At each end of a motorcycle side stand's tension spring, one of these links the coil to its hold. The same piece must fit both ends.

- Coil end: a cone whose last turn is 4.2 mm inside, opening to more than 7 mm within 5 mm. The coil is closed over the piece, which must then swivel in it.
- Hold on the stand: a 5.5 mm hole in 3.5 mm plate, with a 3.5 mm rim.
- Hold on the frame: a pin with a groove 5.5 mm across, hooked on by hand tools.
- From the middle of the coil's end wire to the bearing point inside the hook: 18.4 mm.
- Pull: 410 N at most, in line with the coil; 20,000 swings.
- Wet and salty. 60,000 a year, two per stand.

The plate's hole limits the wire and the pull sets its least size. I take 3.5 mm spring wire, which passes the 5.5 mm hole with room to tilt.

The hook's bend has a 5.5 mm centre-line radius, 7.5 mm inside, so it goes over both the 3.5 mm rim and the 5.5 mm groove. The pull of 410 N at that radius makes 2.3 N m, about 540 MPa in a straight wire. The tight bend raises this 1.31 times on its inner side, and the direct pull adds 43 MPa. That makes about 750 MPa, still well within hardened spring steel. The bend covers 155° and a 5 mm tail follows, which leaves the mouth open for hooking on.

A head 6 mm across and 2 mm thick stays behind the cone's 4.2 mm mouth and turns freely. A 12° kink in the neck brings the centre of the bend from 5.5 to 3.2 mm off the coil's axis, so the coil is pulled straighter. The hook is headed and bent from annealed wire, then hardened and tempered. It is painted together with the coil, after the stress relief.

The model, in CadQuery:

```python
"""Spring hook. The origin is the middle of the head's end face, inside the coil; the middle of the coil's end wire is at y = 6.4."""

import math

import cadquery as cq

HOOK_WIRE, HOOK_R, HOOK_TAIL = 3.5, 5.5, 5
HOOK_HEAD_D = 6
HOOK_HEAD_H = 2
HOOK_NECK, HOOK_KINK, HOOK_SHANK, HOOK_BEND = 9, 12, 10, 155


def turned(heading, angle, radius):
    """The step along a bend that starts at a heading; a left-hand angle is positive."""
    chord = 2 * radius * math.sin(math.radians(abs(angle) / 2))
    direction = math.radians(heading + angle / 2)
    return chord * math.cos(direction), chord * math.sin(direction)


# Centre line of the bent wire, which starts along +y
shank_heading = 90 - HOOK_KINK
wire_path = (
    cq.Workplane("XY")
    .lineTo(0, HOOK_NECK)
    .tangentArcPoint(turned(90, -HOOK_KINK, HOOK_R))
    .polarLine(HOOK_SHANK, shank_heading)
    .tangentArcPoint(turned(shank_heading, HOOK_BEND, HOOK_R))
    .polarLine(HOOK_TAIL, shank_heading + HOOK_BEND)
)

hook = cq.Workplane("XZ").circle(HOOK_WIRE / 2).sweep(wire_path)
head = cq.Workplane("XZ").circle(HOOK_HEAD_D / 2).extrude(-HOOK_HEAD_H)

result = hook.union(head)
```
